A drone's landing leg is a carbon tube that the user screws into the hull by hand. This part is the leg's upper end.

- Datum: the socket's end face, 13 mm across; Z runs into the socket.
- The socket is bored 11 mm to Z 3, with a sloped lead-in over the first 1.1 mm. An M10 x 1 thread follows to Z 13.5.
- An O-ring of 8.5 x 1.5 mm must sit in that bore, clear of the slope, so that its friction keeps the leg from shaking loose.
- The leg is 6 mm outside and 4 mm inside, bonded in. Its end lies at Z 3.75.
- In a hard landing the foot, 249 mm from the datum, takes 47.5 N upward. The leg leans 38 degrees from upright.
- Outdoors, wet grass, frequent removal.
- Quantity: 1,600 a year.

Bending rules here: 47.5 x sin 38 = 29 N at 250 mm makes 7.3 N m. A fine thread on a thin wall asks for metal, and everything is round, so it is turned from 6061-T6 and anodised.

The weakest section is the ring's groove, 8.6 mm outside and 6.2 mm inside. Its modulus is 45.6 mm³, so it sees 160 MPa against a yield of about 275. In the 11 mm bore that groove squeezes the ring by 20%. A shoulder of 10.8 x 1 mm keeps the ring's line of contact near Z 2, clear of the slope.

The thread runs from Z 3 to 12. A collar 17 mm across and 5 mm long seats on the socket and gives fingers a grip. The leg's bore is 6.2 mm and 13 mm deep, for nearly 12 mm of bond. The glue's end pressure, about 6M/(dL²) = 53 MPa, is to be tested.

CAD program (OpenSCAD, mm):

```openscad
// Ferrule.

$fn = 96;

LEG_D = 6;
LEG_WALL = 1;
COLLAR_D = 17;
COLLAR_LENGTH = 5;
FERRULE_NOSE = 3;
FERRULE_NOSE_D = 9;
LEG_THREAD = 10;
FERRULE_STUD = 12;
FERRULE_RELIEF = 2;
FERRULE_RELIEF_D = 8.6;
FERRULE_BORE = 6.2;
FERRULE_DEPTH = 13;
FERRULE_SHOULDER = 1;  // the shoulder pushes the ring past the lead-in
FERRULE_SHOULDER_D = 10.8;
LEG_SMALL_BREAK = 0.1;
LEG_RING_SEAT = FERRULE_SHOULDER + FERRULE_RELIEF;
EDGE_BREAK = 0.5;
eps = 0.01;

// (radius, z) from the stud's end to the nose; z = 0 is the collar's bearing face.
function ferrule_profile() =
    let (stud = LEG_THREAD / 2, collar = COLLAR_D / 2, c = EDGE_BREAK,
         relief = FERRULE_RELIEF_D / 2, shoulder = FERRULE_SHOULDER_D / 2, b = LEG_SMALL_BREAK)
    [
        [stud - 0.8, FERRULE_STUD],
        [stud, FERRULE_STUD - 0.8],
        [stud, LEG_RING_SEAT],
        [relief, LEG_RING_SEAT],
        [relief, FERRULE_SHOULDER],
        [shoulder - b, FERRULE_SHOULDER],
        [shoulder, FERRULE_SHOULDER - b],
        [shoulder, 0],
        [collar - c, 0],
        [collar, -c],
        [collar, c - COLLAR_LENGTH],
        [collar - c, -COLLAR_LENGTH],
        [FERRULE_NOSE_D / 2 + FERRULE_NOSE / 2, -COLLAR_LENGTH],
        [FERRULE_NOSE_D / 2, -COLLAR_LENGTH - FERRULE_NOSE]
    ];

nose = -COLLAR_LENGTH - FERRULE_NOSE;

difference() {
    rotate_extrude()
        polygon(concat([[0, FERRULE_STUD]], ferrule_profile(), [[0, nose]]));
    translate([0, 0, nose - eps])
        cylinder(d = FERRULE_BORE, h = FERRULE_DEPTH + eps);
    translate([0, 0, nose - 2 * eps])
        cylinder(d = LEG_D - 2 * LEG_WALL, h = FERRULE_STUD - nose + 3 * eps);
}
```
